Please design the small gear that drives a robot's wrist. It sits on a worm gearmotor's shaft, 8 mm in diameter and 16 mm long, with a 2.5 mm cross hole 7 mm from the motor's face. The shaft begins at that face, and the bracket's plate covers its first 3 mm.

The mating gear is aluminium, module 1, 20 degrees, with 44 teeth and an 8 mm face that starts 11 mm from the motor's face. The centres are 32 mm apart. The motor gives 1.8 N m, and up to 3.2 N m for a moment. The direction reverses often, and the arm's weight rests on the teeth when power is off. Five a year, dry indoor air.

A centre distance of 32 mm at module 1 makes 64 teeth in all, so this gear has 20. It is turned from C45, hobbed and hardened, since its teeth meet more than twice as often as those of the large gear.

The teeth are 10 mm wide and overlap the mating face by 1 mm on each side, so small errors along the shaft don't matter. Each tooth is cut 0.08 mm thin for running play.

Reversing loads would work a set screw loose, so a 2.5 mm spring pin goes right through hub and shaft. At 3.2 N m it sees 3.2 / 0.008 = 400 N at each side of the shaft, against about 2.2 kN that each side can bear.

The hub is 6 mm long and 17 mm in diameter. That is under the 17.5 mm root circle, so the hob runs out over it freely, and a 16 mm pin stays inside it. The whole part is 16 mm long and starts 1 mm clear of the bracket.

CAD program (FreeCAD, mm):

```python
"""Wrist pinion.

z runs along the shaft, away from the motor, whose face lies at z = 16.
"""

import math
import FreeCAD as App
import Part
from FreeCAD import Vector

EASE = 0.3
SMALL_JOURNAL = 8
MODULE, BACKLASH = 1, 0.08
GEAR_FACE = 8
WRIST_PINION_TEETH = 20
WRIST_GEAR_TEETH_X = 27
WRIST_PINION_X = 20
WRIST_PIN_X = 23
WRIST_PIN = 2.5
RIGHT = Vector(1, 0, 0)
UP = Vector(0, 0, 1)
SIDES = (-1, 1)


def tooth_gaps(teeth):
    """The gaps between the teeth of a 20 degree involute spur gear; one tooth points along x."""
    pitch, pressure = MODULE * teeth / 2, math.radians(20)
    base, root, out = pitch * math.cos(pressure), pitch - 1.25 * MODULE, pitch + 1.1 * MODULE
    involute = lambda a: math.tan(a) - a
    spread = lambda r: math.pi / 2 / teeth + BACKLASH / 2 / pitch - involute(pressure) + involute(math.acos(min(base / r, 1)))
    point = lambda r, side: Vector(r * math.cos(spread(r)), side * r * math.sin(spread(r)), 0)
    flanks = [[point(r, side) for r in (base, (base + out) / 2, out)] for side in SIDES]
    foot = [point(root, side) for side in SIDES]
    crest = Vector(out + MODULE, 0, 0)
    gap = Part.Face(Part.Wire([
        Part.makeLine(foot[0], flanks[0][0]),
        Part.Arc(*flanks[0]).toShape(),
        Part.makeLine(flanks[0][2], crest),
        Part.makeLine(crest, flanks[1][2]),
        Part.Arc(*flanks[1][::-1]).toShape(),
        Part.makeLine(flanks[1][0], foot[1]),
        Part.makeLine(foot[1], foot[0]),
    ]))
    return [gap.rotated(Vector(0, 0, 0), UP, (k + 0.5) * 360 / teeth) for k in range(teeth)]


def tip_r(teeth):
    return MODULE * (teeth + 2) / 2


WRIST_PINION_HUB, WRIST_PINION_Z = 17, (WRIST_PINION_X, WRIST_GEAR_TEETH_X - 1, WRIST_GEAR_TEETH_X + GEAR_FACE + 1)

# Half section (radius, z), with its chamfers
bore_r, hub_r, gear_r = SMALL_JOURNAL / 2, WRIST_PINION_HUB / 2, tip_r(WRIST_PINION_TEETH)
z0, z1, z2 = WRIST_PINION_Z
WRIST_PINION = [
    (bore_r + EASE, z0), (hub_r - EASE, z0), (hub_r, z0 + EASE), (hub_r, z1),
    (gear_r - EASE, z1), (gear_r, z1 + EASE), (gear_r, z2 - EASE), (gear_r - EASE, z2),
    (bore_r + EASE, z2), (bore_r, z2 - EASE), (bore_r, z0 + EASE),
]

points = [Vector(r, 0, z) for r, z in WRIST_PINION]
section = Part.Face(Part.makePolygon(points + points[:1]))
# Start the revolve in a tooth gap, so that its seam splits no tooth
section.rotate(Vector(0, 0, 0), UP, 4.5 * 360 / WRIST_PINION_TEETH)
pinion = section.revolve(Vector(0, 0, 0), UP, 360)

# Cross hole for the pin, right through the hub
pin_hole = Part.makeCylinder(WRIST_PIN / 2, WRIST_PINION_HUB + 2, Vector(-hub_r - 1, 0, WRIST_PIN_X), RIGHT)
pinion = pinion.cut(pin_hole)

gaps = [gap.translated(Vector(0, 0, z1)).extrude(Vector(0, 0, z2 - z1)) for gap in tooth_gaps(WRIST_PINION_TEETH)]
result = pinion.cut(gaps)
Part.show(result)
```
